This cover keeps a floating drone's electronics dry. It has to pass IP67 and lie in full sun.

Datum: craft centre on the ground, y to the tail, z up, mm. It seals on a flat deck at z = 100 and is pulled down onto thirteen M3 nuts whose tops stand at z = 102: (0, -214), (±43.4, -141), (±64, -87), (±65, -34), (±65, 20), (±65, 74), (±26, 95). The raised deck's edge drops to a ledge at z = 87, where it lies at x = ±73.5, y = -223.5 and y = 123.5, leaning in 3° upward. Spray should not blow straight at the seal. Arms leave at the four corners, at deck level.

Below it: a satellite receiver 36 across, centred at y = -148, up to z = 109; a controller 55 x 38, centred at y = -68, up to z = 119; and battery leads up to z = 123 near y = 60. Propellers sweep at z = 137. Provide for a 9 mm stick-on pressure vent. 300 a year.

For 300 covers a year, sun and a visible surface, I vacuum form 2 mm ASA in a polished hollow tool, so that the outside takes the tool's detail. The skin averages 1.5 mm.

A flat flange rests on the nuts at z = 102, which fixes the gasket's gap at 2 mm. Outside it a skirt runs down to z = 88.5, 0.5 mm clear of the raised deck and 1.5 mm above the ledge, and shields the seal from spray. It is trimmed at x = ±80, where the arms begin. The skirt alone would leave the seal open to spray there: under each of the four cut edges is a slot 2 mm high and about 50 mm wide. So I stick a strip of 3 mm closed-cell EPDM foam, 5 mm wide, under the flange along the whole of each cut edge, from skirt to skirt; the nuts let it be squeezed to 2 mm, and it shuts the slot. EPDM stands the sun that reaches it at the edge.

The dome is 115 mm wide, which leaves a flat land inside the side screws at x = 65. Its walls slope 22°, so the sheet is drawn gently. The top is curved both ways, with its crown at z = 131: above the leads, and still under the propellers with the raised diamond's 1.1 mm. A kite, ribs and recesses 1.6 mm deep complete the relief.

Screw holes are 3.4 mm, drilled in a jig. The vent's 3 mm hole is in the rear wall at z = 114, where water runs off.

CAD program (build123d, mm):

```python
"""Canopy."""

import functools
import math
from build123d import *

MOTOR_XY = 198  # 396 between neighbours, 560 across
POD_R = 29.5
WAIST_X, TAIL_Y = 79, 109
STERN, STERN_ROOT_X, STERN_R = (36, 129), 62, 18  # the middle of the tail, behind the dome
ARM_ANGLE, ARM_W, ARM_Y0 = 42, 36, -3  # the arm's middle line crosses x = 0 at ARM_Y0
ELBOW_X, ELBOW_ANGLE = 203, 66
NOSE_ANGLE, NOSE_R = 21.5, 34
CHEEK_R, WAIST_R, ELBOW_R, TAIL_R, NECK_R = 24, 30, 20, 60, 12
LEDGE_Z = 87
DECK_Z = 100
LEDGE_W, DRAFT = 5.5, 3
EDGE_R = 4
ROOT_R = 1
SKIN, CANOPY_GAP, CANOPY_X, SKIRT_Z = 1.5, 0.5, 80, 88.5
GASKET_GAP = 2
FLANGE_Z = DECK_Z + GASKET_GAP + SKIN
DOME_X, DOME_Y, DOME_HIP_Y, DOME_ANGLE, DOME_DRAFT = 57.5, (-204, 87), -86, 19.5, 22
CROWN_Z, CROWN_R, CAMBER_R = 131, 900, 200
GILL_DEPTH, STEP_DRAFT, STEP_REACH, DIAMOND_H = 1.6, 30, 6, 1.1
SPINE_X, GILL_ANGLE, GILL_Y = 9, 23, (10, 32, 54)  # where the kite's edge and the rib's two edges leave the spine
DIAMOND = [(4, -184), (33, -119), (6, -28)]
SCREW_X, SCREW_Y0, SCREW_PITCH = 65, -34, 54
CANOPY_SCREWS = [(0, -214)] + [(s * x, y) for x, y in [(43.4, -141), (64, -87), *[(SCREW_X, SCREW_Y0 + k * SCREW_PITCH) for k in range(3)], (26, 95)] for s in (1, -1)]
BREATHER_D = 3
BREATHER_Z = 114
CLEAR_M3 = 3.4


def tan(angle):
    return math.tan(math.radians(angle))


def polar(r, angle, at=(0, 0)):
    return at[0] + r * math.cos(math.radians(angle)), at[1] + r * math.sin(math.radians(angle))


def tip_radius(setback, half_angle):
    """The radius that shortens a point by setback."""
    return setback / (1 / math.sin(math.radians(half_angle)) - 1)


def front(point):
    return point[0], -point[1]


def both_sides(half):
    """A closed outline from its +x half, given from the nose to the tail."""
    return [*half, *[(-x, y) for x, y in reversed(half) if x]]


def near(vertices, point):
    return [v for v in vertices if math.dist((abs(v.X), v.Y), point) < 0.01]


def inset(face, by):
    return Face(face.outer_wire().offset_2d(-by)) if by else face


def rounded(half, radii):
    """A symmetric outline with a radius at each corner."""
    with BuildSketch() as sketch:
        Polygon(*both_sides(half), align=None)
        for corner, r in zip(half, radii):
            fillet(near(sketch.vertices(), corner), r)
    return sketch.face()


@functools.cache
def hull_plan():
    """The outline of the hull below the ledge: nose, four arms that meet their pods off centre, waist and tail."""
    def edge(x, side):
        return x, ARM_Y0 + x * tan(ARM_ANGLE) + side * ARM_W / 2 / math.cos(math.radians(ARM_ANGLE))

    root, elbow, cheek, neck = edge(WAIST_X, -1), edge(ELBOW_X, -1), edge(WAIST_X - 1.5, 1), edge(MOTOR_XY - 5, 1)
    tip, tail = polar(35, ELBOW_ANGLE, elbow), ((TAIL_Y - edge(0, 1)[1]) / tan(ARM_ANGLE), TAIL_Y)
    nose, quarter = (0, -cheek[1] - cheek[0] / tan(NOSE_ANGLE)), (STERN_ROOT_X, TAIL_Y)
    with BuildSketch() as sketch:
        Polygon(*both_sides([nose, *map(front, (cheek, neck, tip, elbow, root)), root, elbow, tip, neck, tail, quarter, STERN]), align=None)
        with GridLocations(2 * MOTOR_XY, 2 * MOTOR_XY, 2, 2):
            Circle(POD_R)
        fillet([v for v in sketch.vertices() if abs(math.dist((abs(v.X), abs(v.Y)), (MOTOR_XY, MOTOR_XY)) - POD_R) < 0.01 and abs(v.Y) < MOTOR_XY - 5], NECK_R)
        for corner, r in ((nose, NOSE_R), (front(cheek), CHEEK_R), (root, WAIST_R), (front(root), WAIST_R), (elbow, ELBOW_R), (front(elbow), ELBOW_R),
                          (tail, TAIL_R), (quarter, STERN_R), (STERN, STERN_R)):
            fillet(near(sketch.vertices(), corner), r)
    return sketch.face()


def breather_seat():
    """The outside of the dome's rear wall."""
    return Plane((0, DOME_Y[1] - (BREATHER_Z - FLANGE_Z) * tan(DOME_DRAFT), BREATHER_Z), x_dir=(1, 0, 0), z_dir=(0, 1, tan(DOME_DRAFT)))


def mound(plan, z_plan, z0, z1, draft, radius=0):
    """A drafted block from z0 to its rounded end at z1, which has the outline plan at height z_plan."""
    way = 1 if z1 > z0 else -1
    with BuildPart() as part:
        extrude(Pos(0, 0, z0) * inset(plan, way * (z0 - z_plan) * tan(draft)), amount=abs(z1 - z0), dir=(0, 0, way), taper=draft)
        if radius:
            fillet(part.faces().sort_by(Axis.Z)[-1 if way > 0 else 0].edges(), radius)
    return part.part


def roots(part, z):
    """The edges along which walls rise from the flat at height z."""
    flats = [f for f in part.faces().filter_by(Plane.XY) if abs(f.center().Z - z) < 0.001]
    return [e for f in flats for wire in f.inner_wires() for e in wire.edges()]


def crown(drop):
    """All that lies under the dome's doubly curved top, lowered by drop."""
    x, y = CANOPY_X, MOTOR_XY + POD_R
    poles = [[(i * x, j * y, CROWN_Z - drop - (2 * i * i - 1) * x * x / (2 * CAMBER_R) - (2 * j * j - 1) * y * y / (2 * CROWN_R)) for j in (-1, 0, 1)] for i in (-1, 0, 1)]
    return Solid.extrude(Face.make_bezier_surface(poles), (0, 0, -CROWN_Z / 2))


def dome(side, drop, radius):
    """The dome, its walls moved in by side and its top lowered by drop."""
    apex = (0, DOME_HIP_Y - DOME_X / tan(DOME_ANGLE))
    plan = rounded([apex, (DOME_X, DOME_HIP_Y), (DOME_X, DOME_Y[1])], [tip_radius(DOME_Y[0] - apex[1], DOME_ANGLE), 40, 18])
    with BuildPart() as part:
        add(mound(inset(plan, side / math.cos(math.radians(DOME_DRAFT))), FLANGE_Z, DECK_Z - 5, CROWN_Z + 1, DOME_DRAFT))
        add(crown(drop), mode=Mode.INTERSECT)
        fillet(part.faces().sort_by(Axis.Z)[-1].edges(), radius)
    return part.part


def on_crown(x, y):
    """The plane that touches the crown above x, y."""
    return Plane((x, y, CROWN_Z - y * y / (2 * CROWN_R) - x * x / (2 * CAMBER_R)), x_dir=(1, 0, -x / CAMBER_R), z_dir=(x / CAMBER_R, y / CROWN_R, 1))


def step(outline, seat, w, draft):
    """A block with sloped sides through outline, square to seat; it reaches well above and below the crown. A negative draft gives a recess."""
    with BuildPart() as part:
        with BuildSketch(seat.offset(-w - STEP_REACH)):
            Polygon(*[(x - seat.origin.X, y - seat.origin.Y) for x, y in outline], align=None)
            offset(amount=STEP_REACH * tan(draft) - 0.3, kind=Kind.INTERSECTION)
            offset(amount=0.3 - w * tan(math.copysign(45, draft) - draft / 2))
        extrude(amount=2 * STEP_REACH, taper=draft)
    return part.part


def gill(y0, y1, w):
    """The +x recess between two slanted lines that leave the spine at y0 and y1; without y1 it runs out at the tail."""
    reach = DOME_X + 8
    run = (reach - SPINE_X) / tan(GILL_ANGLE)
    rear = [(reach, y1 - run), polar((y1 - y0) * math.sin(math.radians(GILL_ANGLE)), GILL_ANGLE, (SPINE_X, y0))] if y1 else [(reach, TAIL_Y), (SPINE_X, TAIL_Y)]
    return step([(SPINE_X, y0), (reach, y0 - run), *rear], on_crown(DOME_X / 2, y0 - run / 3), w, -STEP_DRAFT)


@functools.cache
def canopy_form(w, foot=SKIRT_Z, reach=CANOPY_X):
    """The canopy as a solid, w inside its outer face: a skirted flange, the dome, and on it the kite, a rib each side and the diamond."""
    shoulder = EDGE_R - w
    with BuildPart() as relief:
        add(dome(w + 0.5, w, shoulder))
        for y0, y1 in (GILL_Y[:2], (GILL_Y[2], None)):
            strip = gill(y0, y1, w)
            add([strip, strip.mirror(Plane.YZ)], mode=Mode.SUBTRACT)
    with BuildPart() as diamond:
        add(step(both_sides(DIAMOND), on_crown(0, DIAMOND[1][1]), w, STEP_DRAFT))
        add(crown(w - DIAMOND_H), mode=Mode.INTERSECT)
    with BuildPart() as part:
        add(mound(inset(hull_plan(), LEDGE_W - CANOPY_GAP - SKIN + w), LEDGE_Z, foot, FLANGE_Z - w, DRAFT, EDGE_R + 1 - w))
        Box(2 * reach, 4 * MOTOR_XY, 4 * CROWN_Z, mode=Mode.INTERSECT)
        add(dome(w, w + GILL_DEPTH, shoulder))
        fillet(roots(part, FLANGE_Z - w), ROOT_R + w)
        add(relief.part)
        add(diamond.part)
    return part.part


with BuildPart() as part:
    add(canopy_form(0))
    add(canopy_form(SKIN, SKIRT_Z - 1, CANOPY_X + 1), mode=Mode.SUBTRACT)  # open across the arms, where a foam strip under each cut edge keeps spray out
    with Locations(*[(x, y, FLANGE_Z) for x, y in CANOPY_SCREWS]):
        Cylinder(CLEAR_M3 / 2, 5, mode=Mode.SUBTRACT)
    with Locations(breather_seat()):
        Cylinder(BREATHER_D / 2, 5, mode=Mode.SUBTRACT)

result = part.part
```
